A die holder's turning body must park at zero without play, and this part holds it there. Heights are from the turret; radii from the body's axis. 300 a year.
- Guide: 11 mm bore in the body, centred at radius 46 mm, closed all round from height 18 to a flat roof at 35.
- Fixed seat: radial slot in a hub, radius 48.2 outward, heights 13 to 16; 5 mm wide at its floor, opening 7° a side.
- Fixed bush, bore radius 48, heights 6.53 to 13: never touched.
- Ring turning with the body, heights 0.5 to 6.5: a notch 12.5 mm wide, its flat floor at radius 44, can stop twisting.
- A finger at radius 45.5 pushes up with 25 N, to height 5. The hub must then be cleared by 1.5 mm.
- Spring, 6.5 mm outside, to the roof: 14.5 mm long parked (9 N), 10 mm lifted (17 N).
- Grease may fill the guide.

Seat, bush and finger lie at different heights, so the bolt changes section along its length. It is turned from 42CrMo4, 10.99 mm across and 30 mm long, then milled, hardened and ground on shank and flanks.

At the bottom is a 2.8 mm blade. The finger pushes on it, and the ring's notch, 0.1 mm away, keeps it from twisting. The outer flat continues up to height 13.5, which keeps the bolt inside the bush's bore.

Above that flat stands the wedge, 7° a side. It enters the slot by 2.5 mm and bears on both flanks, with 0.5 mm left below for wear. The inner shoulder stays 1 mm above the ring, so nothing else stops the wedge from seating.

The wedge has no play in its slot, but the shank needs some in the guide, and the body has 0.04 mm in its bush. At radius 46 mm, 0.03 mm round the shank would let the parked body turn by 0.04°, and the bush adds 0.05°, or 0.09° in all. So each shank is ground 0.005 to 0.01 mm smaller than its own bore and stays with that body, which cuts the bolt's share to about 0.01° at most.

Up to 0.06° is then left, most of it from the bush, where the body needs its play to turn. So the brief is still missed, and a closer bolt cannot mend that: whoever set the brief must be asked, before bolts are made, what angle may remain.

With its foot at 0.5 mm, the finger lifts the bolt 4.5 mm to the roof, and the wedge clears the hub by 2 mm.

A pocket 10 mm deep gives the spring its length. A flat along the shank lets air and grease past.

The model, in FreeCAD:

```python
"""Lock bolt, upright on its own axis: z = 0 is its foot, 0.5 mm above the turret, and x points away from the body's axis."""

import FreeCAD as App
import Part
from FreeCAD import Vector

FLANGE_T = 13
HUB_Z = 16
RING_T = 6
RING_Z = 0.5
NOTCH_FLOOR = 44
SPIGOT_Z = RING_Z + RING_T
LOCK_R = 46
LOCK_D = 11
LOCK_PLAY = 0.01  # at most: each shank is ground 0.005 to 0.01 smaller than its own bore
LOCK_Z = RING_Z
BLADE_T, BLADE_PLAY = 2.8, 0.1  # the floor of the ring's notch keeps the blade from twisting
BLADE_IN = LOCK_R - NOTCH_FLOOR - BLADE_PLAY
BLADE_OUT = BLADE_T - BLADE_IN
LOCK_L = 30
LOCK_BITE = 2.5
WEDGE_W = 5
WEDGE_ANGLE = 7
CHEEK_H, CHEEK_R = 6, 2.1  # the cuts that leave the wedge on the bolt
SPRING_HOLE_D, SPRING_HOLE_DEEP = 7.5, 10
VENT_X = 4.9  # a flat lets air and grease past the bolt
EDGE = 0.5
LEAD = 1
ROOT_R = 0.5
BLADE_FLATS = [(0, BLADE_OUT, HUB_Z - LOCK_BITE), (180, BLADE_IN, SPIGOT_Z + LEAD)]  # side, distance from the bolt's axis, top

cheeks = []
for side in (1, -1):
    cheek = Part.makeBox(LOCK_D, LOCK_D, 2 * CHEEK_H, Vector(BLADE_OUT, min(0, side * LOCK_D), -CHEEK_H))
    cheek = cheek.makeFillet(CHEEK_R, [e for e in cheek.Edges if e.BoundBox.XLength > 1])
    cheek = cheek.makeFillet(ROOT_R, [e for e in cheek.Edges if abs(e.CenterOfMass.x - BLADE_OUT) < 0.001])
    cheek.rotate(Vector(0, 0, 0), Vector(1, 0, 0), -side * WEDGE_ANGLE)
    cheek.translate(Vector(0, side * WEDGE_W / 2, FLANGE_T - LOCK_Z))
    cheeks.append(cheek)

bolt = Part.makeCylinder((LOCK_D - LOCK_PLAY) / 2, LOCK_L)
bolt = bolt.makeChamfer(EDGE, [e for e in bolt.Edges if isinstance(e.Curve, Part.Circle)])
# the outer flat clears the bush; the inner one's shoulder stays off the drive ring, so that the wedge seats
for angle, distance, top in BLADE_FLATS:
    flat = Part.makeBox(LOCK_D, 2 * LOCK_D, LOCK_L, Vector(distance, -LOCK_D, top - LOCK_Z - LOCK_L))
    flat = flat.makeFillet(ROOT_R, [e for e in flat.Edges if e.BoundBox.YLength > 1])
    flat.rotate(Vector(0, 0, 0), Vector(0, 0, 1), angle)
    bolt = bolt.cut(flat)
for cheek in cheeks:
    bolt = bolt.cut(cheek)

spring_hole = Part.makeCylinder(SPRING_HOLE_D / 2, SPRING_HOLE_DEEP, Vector(0, 0, LOCK_L - SPRING_HOLE_DEEP))
spring_hole = spring_hole.makeFillet(
    ROOT_R, [e for e in spring_hole.Edges if abs(e.CenterOfMass.z - (LOCK_L - SPRING_HOLE_DEEP)) < 0.001])
bolt = bolt.cut(spring_hole)
bolt = bolt.cut(Part.makeBox(LOCK_D, 2 * LOCK_D, LOCK_L, Vector(VENT_X, -LOCK_D, 0)))

result = bolt.removeSplitter()
Part.show(result)
```
